A 30 kg battery pack, 310 mm long and 300 mm wide, slides into a mobile robot from the rear and rests on two of these rails, whose centre lines are 220 mm apart. They stand on the frame's 10 mm steel base plate, to which parts can be welded, and must hold the pack's underside 30 mm above it. Measured from the rear face of a cross rib, the pack begins at 2 mm; behind it, over each rail, an ear 30 x 30 x 4 mm has a 6.6 mm hole at 327 mm, by which the pack is held down. Braking pushes the pack along the rails at up to 2 m/s². 400 are needed a year.

The rail has to be a smooth runway of fixed height with one thread in it. Rectangular steel tube 60 x 30 x 4 laid flat gives the 30 mm directly, so only a saw cut is needed, and S235 welds to the plate.

The length is 340 mm: the pack's 310 plus the 30 of its ear, so the ear is supported too. The front end lies level with the pack's, 2 mm clear of the rib.

One M6 hole goes through the top wall, 325 mm from the front end, under the ear. Four millimetres of wall give four turns of thread. That is enough, because the screw only holds the pack back against 30 kg x 2 m/s² = 60 N, shared by two rails. The hollow below leaves room for the screw's end. The hole is tapped after welding, so that spatter and distortion don't spoil the thread.

The part in build123d (millimetres):

```python
"""Battery rail. It lies along x, with +x to the rear and z up; the origin is the tube's middle, 172 mm behind the cross rib's rear face and 15 mm above the base plate."""

from build123d import *

UP = (0, 0, 1)
HANGING = (Align.CENTER, Align.CENTER, Align.MAX)
BATTERY = (310, 300, 160)
BATTERY_EAR = (30, 30, 4)
BAY_TUBE = (60, 30, 4)


def at(x, y, z, way=UP, across=None):
    """A place whose z points along way."""
    return Location(Plane((x, y, z), x_dir=across, z_dir=way))


def level(points, z, way=UP, frame=Location()):
    """Places at one height, in a frame."""
    return [frame * at(x, y, z, way) for x, y in points]


def holes(d, depth, places):
    with Locations(*places):
        Cylinder(d / 2, depth, align=HANGING, mode=Mode.SUBTRACT)


BAY_RAIL_L = BATTERY[0] + BATTERY_EAR[0]


def box_tube(width, height, wall, length):
    """Cold-formed hollow section along z, about its middle."""
    with BuildPart() as tube:
        with BuildSketch():
            RectangleRounded(width, height, 1.5 * wall)
            RectangleRounded(width - 2 * wall, height - 2 * wall, 0.5 * wall, mode=Mode.SUBTRACT)
        extrude(amount=length / 2, both=True)
    return tube.part


length = BAY_RAIL_L
screw = 6
places = [((BAY_RAIL_L - BATTERY_EAR[0]) / 2, 0)]

width, height, wall = BAY_TUBE
with BuildPart() as tube:
    add(box_tube(height, width, wall, length), rotation=(0, 90, 0))
    holes(screw, wall, level(places, height / 2))

result = tube.part
```
